We need a small plug with two jobs on a pool cleaner: to cover a screw, and to stop a hinged skirt from sliding off its hooks.

It goes into an 11.4 mm hole in a plastic wall 2.3 mm thick; the screw's head lies 10.7 mm behind the wall's outer face. Two horns of the skirt stand either side of the hole, 6.9 mm from its centre, with their near edges 1 to 3 mm off the wall. They push sideways with up to 10 N and must not get past. The skirt's top is 8 mm below the hole's centre. The owner pushes the plug in by thumb and lifts it out with a screwdriver blade, a few times in its life. Chlorinated water and sun; 80,000 a year, two to a cleaner.

It has to bend every time it goes in or out, so I mould it in HDPE, which takes that without cracking.

The stem is 11.3 mm across, hollow, with a wall of about 1 mm, and four slits 1.4 mm wide divide it into fingers. A 12.1 mm bead sits behind the wall, so each finger bends in only 0.35 mm. The bead is ramped both ways, for pushing in and for pulling out.

Outside, the plug stands 6 mm proud, well past the horns' near edges. At 13 mm across it leaves them 0.4 mm of play on each side. Between the collar on the wall and the head is a groove about 3 mm wide, where the blade gets under the lip. The plug lies on its side in the mould, so bead and groove draw freely, and one side core makes hollow and slits together.

CAD program (CadQuery, mm):

```python
"""Pod plug. Hides the screw behind the wall, and keeps the skirt from sliding. Its slit stem has a bead ramped both ways, and a blade lifts it by the lip of its head"""

from math import radians, tan
import cadquery as cq

WALL = 2.5
SLIGHT = 0.6  # draft of the hollow and the slits, in degrees
PLUG_D, PLUG_HEAD_D, PLUG_DEEP, PLUG_REACH, PLUG_WALL, PLUG_SLIT = 11.4, 13, 4.8, 6, 1.1, 1.4


def lean(high, draft=SLIGHT):
    return high * tan(radians(draft))


def pod_plug_core(proud=0.5):
    """The plug's hollow, and the four slits of its stem."""
    mouth, top, reach = -PLUG_DEEP - proud, PLUG_REACH - 2, PLUG_HEAD_D / 2 + 0.2
    base = cq.Workplane("XY", origin=(0, 0, mouth))
    core = base.circle(PLUG_D / 2 - PLUG_WALL + lean(proud)).extrude(top - mouth, taper=SLIGHT)
    for a, b in ((reach, PLUG_SLIT / 2), (PLUG_SLIT / 2, reach)):
        core = core.union(base.rect(2 * a, 2 * (b + lean(proud))).extrude(top - mouth, taper=SLIGHT))
    return core


r, head, lip = PLUG_D / 2 - 0.05, PLUG_HEAD_D / 2, PLUG_REACH - 2
result = (
    cq.Workplane("XZ")
    .polyline([
        (0, PLUG_REACH + 0.2), (head - 0.5, PLUG_REACH), (head, PLUG_REACH - 0.5), (head, lip + 0.2),
        (r, lip), (r, 1.2), (head, 1), (head, 0), (r, 0), (r, -WALL),
        (r + 0.4, -WALL - 0.6), (r + 0.4, -WALL - 0.9), (r - 0.25, -PLUG_DEEP), (0, -PLUG_DEEP),
    ])
    .close()
    .revolve(360, (0, 0, 0), (0, 1, 0))
    .cut(pod_plug_core())
)
```
